When a carton gripper has lost its air supply, an operator must still be able to swing its bottom fingers open by hand. The fingers sit on a 20 mm steel shaft that turns through 55 degrees, and a handle is wanted on that shaft. A jaw plate stands 30 mm in front of the shaft's axis. The cylinder that normally moves the fingers pushes them shut with up to 290 N on a crank of 86 mm, and the hand should be able to overcome even that with about 100 N. It is used rarely, indoors, and 60 are made in a year.

The cylinder's torque sets the length: 290 × 0.086 = 25 N m. At 265 mm from the shaft this takes 25 / 0.265 = 94 N, within what the hand is asked to give.

A flat lever is enough, laser cut from 8 mm S355 so that it can be welded to the steel shaft, and zinc plated afterwards. Its hole of 20.2 mm slips over the shaft for welding.

The round end has a radius of 19 mm, which leaves 11 mm to the jaw plate. From there the outline tapers along two tangents to a tip of 9 mm radius, as the bending moment falls toward the hand.

Across the hole the section modulus is about 1,640 mm³, so 25 N m gives 15 MPa. A much harder pull does no harm.

Laser cutting leaves sharp edges, and a bare hand pulls on them with 94 N. The edges of the outline are therefore broken by 0.4 mm on both faces, before welding and plating.

CAD program (CadQuery, mm):

```python
"""Hook lever."""

import math
import cadquery as cq

WELD_GAP = 0.2
HOOK_D = 20
HOOK_T = 8
HOOK_LEVER = 265
EDGE_BREAK = 0.4  # on the cut edges that a hand meets


def polar(r, angle):
    return r * math.cos(math.radians(angle)), r * math.sin(math.radians(angle))


def wrap(r1, r2, distance):
    """The outline of a band laid round a circle r1 at the origin and a circle r2 at the distance along x."""
    normal = math.degrees(math.acos((r1 - r2) / distance))
    x1, y1 = polar(r1, normal)
    x2, y2 = polar(r2, normal)
    return (
        cq.Workplane("XY")
        .moveTo(x1, -y1)
        .lineTo(distance + x2, -y2)
        .threePointArc((distance + r2, 0), (distance + x2, y2))
        .lineTo(x1, y1)
        .threePointArc((-r1, 0), (x1, -y1))
        .close()
    )


piece = (
    wrap(19, 9, HOOK_LEVER)
    .extrude(HOOK_T)
    .faces("|Z")
    .edges()
    .chamfer(EDGE_BREAK)  # the outline, on both faces
    .faces(">Z")
    .workplane(origin=(0, 0, 0))
    .hole(HOOK_D + WELD_GAP)
)

result = piece
```
